In a screw terminal, a steel cage pulls the wire up against this conductor, which also leads the current down to a circuit board. Datum: screw axis at the open cage's floor, x toward the wire entry, z up, mm.
- Wire contact face at z 3, facing down.
- Cage: a closed ring 4.4 long (x), window 3.1 wide and 4.9 high from z 0. It must go on over this part's free end and then not slip off in use.
- Screw tip, 2.3 across, stands on top at z 4.
- Supports under the contact level: two posts from x 2.4 to 3.4 with a 2.8 gap between them, and a saddle from x -3.2 to -2.4, its inner edge rounded to 0.5.
- Board: hole of 2 diameter at x -4, top z -21.1, underside z -22.7. Soldered.
- Loads: 1,400 N clamping, 60 N screwdriver push.
- 600,000 a year.

The conductor wants good conductivity, some strength and a solderable surface, so I choose 1 mm brass, tin plated, from a progressive die with one bend.

The tongue is 2.6 mm wide and passes the 3.1 mm window with room to spare. At its tip it widens to 4 mm over the last millimetre. With the ring on its side, that tip goes through the 4.9 mm dimension. After a quarter turn it can't come back, and the same wide tip lands on the two posts.

The screwdriver's 60 N bends the tongue over a span of about 5 mm: 75 N·mm on 0.43 mm³, or 175 MPa, which hard brass takes. The clamping force only squeezes it between screw and wire, though the screw's tip may leave a dent.

The bend has a 0.8 mm inner radius, clear of the saddle's edge. From z 0 down the leg is only 1.5 x 1 mm, which enters the hole, and it ends 0.9 mm below the board.

The part in CadQuery (millimetres):

```python
"""Long bar."""

import cadquery as cq

TIER_UP = 15.5
WIRE_Z = 13.2
TRAVEL = 3
BAR_T, BAR_W, BAR_R, BAR_TIP, BAR_LEG, BAR_PIN, BAR_HEAD = 1, 2.6, 0.8, 3.4, -4, 1.5, (1, 4)
BAR_TOP = TRAVEL + BAR_T
BOARD_T = 1.6
BOARD_Z = 6
PIN_L = 2.5
BOARD_TOP = BOARD_Z + BOARD_T

rise = TIER_UP

strip = (
    cq.Workplane("XZ")
    .moveTo(BAR_TIP, BAR_TOP)
    .lineTo(BAR_LEG + BAR_T / 2 + BAR_R, BAR_TOP)
    .tangentArcPoint((-BAR_R - BAR_T, -BAR_R - BAR_T))
    .lineTo(BAR_LEG - BAR_T / 2, 0)
    .lineTo(BAR_LEG + BAR_T / 2, 0)
    .lineTo(BAR_LEG + BAR_T / 2, TRAVEL - BAR_R)
    .tangentArcPoint((BAR_R, BAR_R))
    .lineTo(BAR_TIP, TRAVEL)
    .close()
    .extrude(BAR_W / 2, both=True)
)

head = cq.Workplane("XY", origin=(BAR_TIP - BAR_HEAD[0] / 2, 0, TRAVEL)).box(
    *BAR_HEAD, BAR_T, centered=(True, True, False)
)

pin = (
    cq.Workplane("XY", origin=(BAR_LEG, 0, 0))
    .rect(BAR_T, BAR_PIN)
    .extrude(BOARD_TOP - PIN_L - WIRE_Z - rise)
)

result = strip.union(head).union(pin)
```
